Each of a robot car's two line sensors hangs below the deck's front edge on one of these parts, 1,000 a year. The deck's underside is 43.75 mm above the floor and has a crosswise slot 3.2 mm wide; the sensor board is 1.6 mm thick, has a 3.2 mm hole with a pin header starting 3.9 mm behind its centre, and carries a sensor reaching 7 mm below it. An M3 screw runs up through board, part and slot to a nut on the deck. The sensor should be as near the floor as possible, yet clear a 3 degree ramp with its front edge 85.5 mm ahead of the wheel axle, and the car may push the board rearward against an obstacle with 5 N.

Ramp clearance sets the length. The sensor needs 85.5 x tan 3° = 4.5 mm below it, so the post may be at most 43.75 - 1.6 - 7 - 4.5 = 30.6 mm long. I make it 30 mm, which leaves 5.15 mm.

It is a plain sleeve, since the screw does the holding. The bore is 3.4 mm, with 0.3 mm chamfers at its ends. Outside it is a hexagon, 5.6 mm across flats, which leaves 1.1 mm between a flat and the pin header.

The hexagon also gives the print a flat to lie on. PETG laid that way has its layers along the post, so the sideways push does not peel them apart. It is printed solid, as the wall is only 1.1 mm at the flats.

The slim end bears on narrow strips beside the slot. A hard push may mark the deck there, so that needs a test.

The model, in CadQuery:

```python
"""Sensor post."""

import math

import cadquery as cq

POST_AF = 5.6
POST_BORE = 3.4
POST_L = 30  # short enough for the sensors to clear the floor by 5, and a 3 degree ramp
LEAD_IN = 0.3  # chamfer of the printed screw holes

result = (
    cq.Workplane("XY")
    .polygon(6, POST_AF / math.cos(math.radians(30)))
    .circle(POST_BORE / 2)
    .extrude(POST_L)
    .edges("%CIRCLE")
    .chamfer(LEAD_IN)
)
```
